Folding rotor blade for a heavy farm drone, two to a rotor, turning anticlockwise seen from above.

Datum: the fold bolt's axis, 38 mm from the rotor's shaft.

- Root: a bronze bush, 16 mm outside and 14 mm long, is pressed in and turns on the bolt. The root sits between two plates 16 mm apart, with a 1 mm friction washer, 28 mm across, on each face.
- Tip: no more than 680 mm from the bolt.
- A ready-made nylon core lies inside, about 0.4 of the blade's thickness, running 510 mm out from the bolt.
- Lift: 125 N a blade in hover at about 2,000 rpm, 230 N at full thrust; 3,080 rpm unloaded, or 3,400 on a full battery.
- Rain, chemicals, careless handling.
- 12,000 a year.

The core is there because a blade this thick would sink if moulded solid. I mould the glass-filled nylon skin over it from the root, in a tool parted along the blade's edges. Where the blade is 13.5 mm thick, that leaves a skin of about 4 mm on each face.

The root is a disc 40 mm across and 14 mm thick, which fills the gap between the washers and leaves 12 mm of plastic round the bush against the blade's outward pull.

From there the chord grows to 92 mm at 150 mm from the bolt and narrows to 15 mm at the tip, 673 mm out. The pitch falls from 20° to 6.5°, as the outer part moves faster. The blade also rises 37 mm toward the tip, so the outward pull bends it down while lift bends it up.

The sections are thickest well forward, at about 0.2 of the chord, but their centre of mass lies at about 0.4 of it, behind the lift at a quarter. So their shape is no guard against flutter: the blade relies on its stiffness in twist, which a run at full throttle on a full battery must still prove. The trailing edge is left 1 mm thick, so it fills and survives handling.

CAD program (FreeCAD, mm):

```python
"""Anticlockwise blade."""

import math

import FreeCAD as App
import Part
from FreeCAD import Vector

Z = Vector(0, 0, 1)
SIDES = (1, -1)
WALL = 3
BLADE_ROOT_D = 40
BLADE_ROOT_T = 14
BLADE_BUSH_D = 16
BLADE_ROWS = [(10, 16, 32, 12, 0, 0), (32, 18, 39, 13, 5, 0), (65, 21, 54, 13.5, 15, 2), (105, 28, 80, 13, 20, 5), (150, 31, 92, 12.5, 19, 8),
              (220, 30, 86, 11, 16, 13), (310, 27, 74, 9.2, 12.5, 18), (410, 23, 62, 7.4, 10, 23), (510, 18, 51, 5.8, 8.5, 29),
              (590, 13, 42, 4.4, 7.5, 33), (645, 6, 31, 3.2, 7, 36), (673, -4, 15, 2, 6.5, 37)]
CORE_ROWS, BLADE_CORE = BLADE_ROWS[:9], 0.36  # the core's share of the thickness


def slope(degrees):
    return math.tan(math.radians(degrees))


def boss(at, along, d, length, draft):
    """A round boss or pocket, narrowing by the draft."""
    return Part.makeCone(d / 2, d / 2 - length * slope(draft), length, at, along)


def spun(profile, frame):
    """A profile of (radius, height) revolved about the frame's z."""
    points = [frame.multVec(Vector(radius, 0, height)) for radius, height in profile]
    face = Part.Face(Part.makePolygon(points + points[:1]))
    return face.revolve(frame.Base, frame.Rotation.multVec(Z), 360)


def blade_point(row, hand, along, up):
    """A point of a blade's section: along the chord from the leading edge as a fraction, and above it in mm."""
    x, lead, chord, _, angle, rise = row
    frame = App.Placement(Vector(x, 0, rise), App.Rotation(Vector(1, 0, 0), hand * angle))
    return frame.multVec(Vector(0, hand * (lead - along * chord), up))


def aerofoil(row, s, core):
    """The poles of a section's upper or lower face: cambered, thickest well forward, with a blunt trailing edge."""
    chord, thick, angle = row[2:5]
    camber = 0.06 * chord * min(angle / 6, 1)
    if core:
        nose, thick = 3 / chord, BLADE_CORE * thick
        return [(nose, 0.12 * camber), (nose, 0.12 * camber + 0.6 * s * thick), (0.26, 0.8 * camber + 0.7 * s * thick), (0.5 + 0.06 * thick, 0.28 * camber + 0.7 * s)]
    return [(0, 0), (0, 0.6 * s * thick), (0.2, camber + 0.7 * s * thick), (1, 0.5 * s)]


def blade_section(row, hand, core=False):
    curves, ends = [], []
    for s in SIDES:
        poles = [blade_point(row, hand, *p) for p in aerofoil(row, s, core)]
        curve = Part.BezierCurve()
        curve.setPoles(poles)
        curves.append(curve.toShape())
        ends.append(poles[-1])
    upper, lower = curves
    return Part.Wire([upper, Part.LineSegment(*ends).toShape(), lower])


BLADE_EYE = Part.makeCylinder((BLADE_BUSH_D - 0.08) / 2, 2 * BLADE_ROOT_T, Vector(0, 0, -BLADE_ROOT_T))


def blade_form(hand):
    """hand 1 turns anticlockwise seen from above."""
    r, h = BLADE_ROOT_D / 2, BLADE_ROOT_T / 2
    blade = Part.makeLoft([blade_section(row, hand) for row in BLADE_ROWS], True, False, False, 8)
    root = spun([(0, -h), (r - 0.3, -h), (r, 0), (r - 0.3, h), (0, h)], App.Placement(Vector(), App.Rotation(Z, 180)))
    blade = blade.fuse(root).cut(BLADE_EYE)
    return blade.cut(Part.makeBox(1.4, 12, 2 * h, Vector(-r - 1, -6, -h)))  # land for the gate


def core_form(hand):
    """Its pips stand on the second mould's faces and centre it."""
    r, h = BLADE_ROOT_D / 2 - WALL, BLADE_CORE * BLADE_ROOT_T / 2
    core = Part.makeLoft([blade_section(row, hand, True) for row in CORE_ROWS], True, True)
    parts = [spun([(0, -h), (r - 0.1, -h), (r, 0), (r - 0.1, h), (0, h)], App.Placement(Vector(), App.Rotation(Z, 180)))]
    for row in CORE_ROWS[4::2]:
        for s in SIDES:
            parts.append(boss(blade_point(row, hand, 0.3, 0.025 * row[2]) - Vector(6 + 3 * s, 0, 0.3), Z * s, 3, 9, draft=2))
    return core.multiFuse(parts)


hand = 1

result = blade_form(hand).cut(core_form(hand))
Part.show(result)
```
